This toothed ring drives one of the two rows of lugs inside a robot's rubber track, and also carries and guides that half of the belt. Measured from the belt's middle plane, the lugs lie between 17 and 31 mm and the belt's edge is at 45 mm; the belt runs on a 157 mm diameter with 14 lugs to the turn, alternately in one row and the other, each 22 mm wide at the running face and reaching in to a radius of 60.5 mm. The ring sits on a wheel disc whose face is at 5 mm, with a 123.95 mm spigot 2 mm high, opposite a second ring for the other row; the peak torque is 180 N m, in mud and grit, and 50 are needed a year.

I turn the ring from 6061 tube and mill the teeth, since 50 a year don't pay for a casting. The 124 mm bore centres it on the spigot. A 180 mm flange starts at 46 mm, 1 mm outside the belt's edge.

Fourteen slots, one pattern for both staggered rows, run from the disc's face to 33 mm, 2 mm past the lugs. They go right through the wall, because the lugs reach further in than the bore, and that also lets mud out. The teeth left between them are about 10 mm thick.

If one unsupported tooth took the whole peak, 180 / 0.070 = 2.6 kN at 9 mm from the solid rim, it would see about 85 MPa, well below yield.

Two 6 mm dowels at a radius of 71 mm carry the torque into the disc, at 180 / (2 x 0.071) = 1.3 kN each. Six M4 threads take screws from the far side, so no heads stand on the outside. Dowels and screws all sit in teeth, where there is metal for them.

CAD program (CadQuery, mm):

```python
"""Outer sprocket ring."""

import math
import cadquery as cq

LEAD_IN = 0.5
TREAD_Z = 33
FLANGE_Z = 46
WHEEL_Z = 52
SPROCKET_TREAD = 157
SPROCKET_FLANGE = 180
SPROCKET_BORE = 124
SPROCKET_TEETH, SPROCKET_RIM_T, SPROCKET_PIN_R, SPROCKET_PIN = 14, 10, 71, (6, 30)
SPROCKET_SCREWED = (-5, -3, -1, 1, 3, 5)  # the teeth that take a screw


def polar(radius, angle, centre=(0, 0)):
    return (centre[0] + radius * math.cos(math.radians(angle)), centre[1] + radius * math.sin(math.radians(angle)))


def ring(radius, count, start=0, centre=(0, 0)):
    return [polar(radius, start + 360 * k / count, centre) for k in range(count)]


def band(a, b, z=0):
    """Workplane with the outline of a band round two wheels (x, y, radius), b lying along +x from a."""
    lean = math.degrees(math.acos((a[2] - b[2]) / (b[0] - a[0])))
    return (
        cq.Workplane("XY", origin=(0, 0, z))
        .moveTo(*polar(a[2], lean, a))
        .threePointArc(polar(a[2], 180, a), polar(a[2], -lean, a))
        .lineTo(*polar(b[2], -lean, b))
        .threePointArc(polar(b[2], 0, b), polar(b[2], lean, b))
        .close()
    )


SPROCKET_SCREWS = [polar(SPROCKET_PIN_R, 360 * k / SPROCKET_TEETH) for k in SPROCKET_SCREWED]

face, pitch = SPROCKET_RIM_T / 2, 360 / SPROCKET_TEETH
bore_r, tread_r, flange_r = SPROCKET_BORE / 2, SPROCKET_TREAD / 2, SPROCKET_FLANGE / 2

rim = (
    cq.Workplane("XZ")
    .polyline([
        (bore_r + LEAD_IN, face),
        (tread_r - LEAD_IN, face),
        (tread_r, face + LEAD_IN),
        (tread_r, FLANGE_Z),
        (flange_r - 1, FLANGE_Z),
        (flange_r, FLANGE_Z + 1),
        (flange_r, WHEEL_Z - 1.5),
        (flange_r - 1.5, WHEEL_Z),
        (bore_r + 1.5, WHEEL_Z),
        (bore_r, WHEEL_Z - 1.5),
        (bore_r, face + LEAD_IN),
    ])
    .close()
    .revolve(360, (0, 0, 0), (0, 1, 0))
)

gap = band((bore_r - 6, 0, 7), (tread_r + 4, 0, 13.5), face).extrude(TREAD_Z - face)
for k in range(SPROCKET_TEETH):
    rim = rim.cut(gap.rotate((0, 0, 0), (0, 0, 1), (k + 0.5) * pitch))

mouths = cq.Workplane("XY", origin=(0, 0, face))
rim = rim.cut(mouths.pushPoints(ring(SPROCKET_PIN_R, 2)).circle(SPROCKET_PIN[0] / 2).extrude(12))
rim = rim.cut(mouths.pushPoints(SPROCKET_SCREWS).circle(4 / 2).extrude(10))

result = rim
```
